- Front half of a sealed camera head for sewers: it holds the window, the lamps and two measuring lasers, and must carry off the lamps' heat.
- Distances are from the tilt axis, forward; heights and sides from the optical axis.
- A front plate lies on it at 49.5 and keeps all glasses in. The head's rear half joins at 14, with four M3 screws 46 mm above and below, 9 mm to each side.
- Main window 50 x 3 mm; the lens behind it is 33 mm across and reaches 44.
- Four 2.5 W LEDs on 10 mm metal-core boards, each with a 2 mm notch for its wires, 31 mm up or down and 26 mm to each side, behind 16 x 2 mm glasses.
- Two lasers, 36.5 mm above and below, behind 10 x 2 mm glasses, adjustable from inside.
- A lamp circuit board goes behind the lamps.
- Fork arms stand 41.5 mm to each side. The fork's base is hollowed to 74 mm from the tilt axis, and the head swings through it.
- 0.5 bar of dry gas inside, IP68. 150 a year.

Ten watts of lamps in a sealed head have one way out, through metal to the water or air outside. The front wall is therefore 11 mm of solid 6061-T6 and serves as the heat sink. Each LED board is bonded to the floor of a pocket 8.5 mm deep, with 2.5 mm of metal behind it and a small hole for its wires.

Each glass has its own stepped seat with an O-ring behind it. The seats are 0.25 mm deeper than the glasses, so the front plate can't crack them. A 40 mm hole passes the lens. Twenty M2 threads spread the plate's hold around all seven glasses.

The outline is a 103 mm circle with flats 82 mm apart, 0.5 mm clear of each arm. The side walls are 5.5 mm thick, which leaves room for the O-ring groove in the rear joint. Above and below, the wall thickens to take the M3 threads.

Milling suits 150 a year, and cuts all the glass seats from the front in one holding.

The part in CadQuery (millimetres):

```python
"""Head shell. Its front wall is the heat sink of the LEDs.

The origin is on the tilt axis. x runs rearward, so distances forward are negative here; z is up.
"""

import cadquery as cq

SIDES = (-1, 1)  # left, right
PITCH = {2: 0.4, 2.5: 0.45, 3: 0.5, 4: 0.7, 5: 0.8, 6: 1.0, 8: 1.0, 10: 1.0}
GROOVE_W = 2.0
GROOVE_DEEP = 1.15
GLASS_PLAY = 0.25
FACE = -54
FACE_T = 4.5
SEAM = -14
HEAD_R, HEAD_HALF, HEAD_BLEND = 51.5, 41, 26
FRONT_WALL = -38.5
WINDOW_D = 46
WINDOW_GLASS = (50, 3)
LAMP_GLASS = (16, 2)
LASER_GLASS = (10, LAMP_GLASS[1])
WINDOW_SEAT, LAMP_SEAT = WINDOW_GLASS[1] + GLASS_PLAY, LAMP_GLASS[1] + GLASS_PLAY
LAMPS = [(a * 31, b * 26) for a in SIDES for b in SIDES]
LASERS = [(-36.5, 0), (36.5, 0)]
LED_BOARD, LAMP_DEEP, LAMP_WIRES, LAMP_WIRES_OFF = (10, 1.6), 8.5, 2.5, 3.7  # each LED lies on the floor of its pocket, beside a hole for its wires
LASER_ROOM = (5, 5)
HOLDER_SCREWS = [(0, -7), (0, 7), (-9.5, 0)]
FACE_SCREWS = [(a * z, b * y) for z, y in ((41.3, 21), (42, 10.8), (25, 35.5), (29.5, 11.2), (17.3, 30.2)) for a in SIDES for b in SIDES]
BACK_SCREWS = [(a * 46, b * 9) for a in SIDES for b in SIDES]
LAMP_BOARD_SCREWS = [(a * 8, b * 30) for a in SIDES for b in SIDES]


def lengthwise(x, way=1):
    """Own z points rearward (1) or forward (-1), own x up."""
    return cq.Plane(origin=(x, 0, 0), xDir=(0, 0, 1), normal=(way, 0, 0))


def bored(body, plane, points, *steps):
    """Stepped holes from each point down the plane's z: (diameter, depth) of each step."""
    for d, depth in steps:
        body = body.cut(cq.Workplane(plane).pushPoints(points).circle(d / 2).extrude(-depth))
    return body


def tapped(body, plane, points, size, depth):
    """Blind tapped holes, drilled two pitches deeper."""
    return bored(body, plane, points, (size, depth), (size - PITCH[size], depth + 2 * PITCH[size]))


def head_section(r, half, high, blend, start, end):
    """A circle with flats on its sides, extruded along x from start to end."""
    base = cq.Workplane("YZ", origin=(start, 0, 0))
    flats = base.rect(2 * half, 2 * high).extrude(end - start)
    return (
        cq.Workplane("YZ", origin=(start, 0, 0))
        .circle(r)
        .extrude(end - start)
        .intersect(flats)
        .edges("|X")
        .fillet(blend)
    )


def head_room(grow, start, end):
    return head_section(46.2 + grow, 35.5 + grow, 40 + grow, 6.5 + grow, start, end)


def head_path(grow, start, end):
    return head_room(1.9 + grow, start, end)


start = FACE + FACE_T
front, wall = lengthwise(start, -1), FRONT_WALL - start
back = lengthwise(FRONT_WALL)

body = head_section(HEAD_R, HEAD_HALF, HEAD_R + 1, HEAD_BLEND, start, SEAM)

# Inside, with the seats of glasses and seals
body = body.cut(head_room(0, FRONT_WALL, SEAM))
body = body.cut(
    head_path(GROOVE_W / 2, SEAM - GROOVE_DEEP, SEAM).cut(head_path(-GROOVE_W / 2, SEAM - GROOVE_DEEP, SEAM))
)
body = bored(body, front, [(0, 0)], (WINDOW_GLASS[0] + 0.2, WINDOW_SEAT), (40, wall))
body = body.cut(
    cq.Workplane(lengthwise(start + WINDOW_GLASS[1], -1))
    .circle((WINDOW_D + GROOVE_W) / 2)
    .circle((WINDOW_D - GROOVE_W) / 2)
    .extrude(-GROOVE_DEEP)
)

body = bored(
    body,
    front,
    LAMPS,
    (LAMP_GLASS[0] + 0.2, LAMP_SEAT),
    (14, LAMP_GLASS[1] + GROOVE_DEEP),
    (LED_BOARD[0] + 0.1, LAMP_DEEP),
)
lamp_wires = [(z, y + (LAMP_WIRES_OFF if y > 0 else -LAMP_WIRES_OFF)) for z, y in LAMPS]
body = bored(body, lengthwise(start + LAMP_DEEP, -1), lamp_wires, (LAMP_WIRES, wall - LAMP_DEEP))

body = bored(
    body,
    front,
    LASERS,
    (LASER_GLASS[0] + 0.2, LAMP_SEAT),
    (7.5, LASER_GLASS[1] + GROOVE_DEEP),
    (3, wall),
)
body = bored(body, back, LASERS, LASER_ROOM)
holder_screws = [(z + (u if z > 0 else -u), y + v) for z, y in LASERS for u, v in HOLDER_SCREWS]
body = tapped(body, back, holder_screws, 2, 4.6)

body = tapped(body, front, FACE_SCREWS, 2, 4.6)
body = tapped(body, back, LAMP_BOARD_SCREWS, 2.5, 5.2)
body = tapped(body, lengthwise(SEAM), BACK_SCREWS, 3, 7)

result = body
```
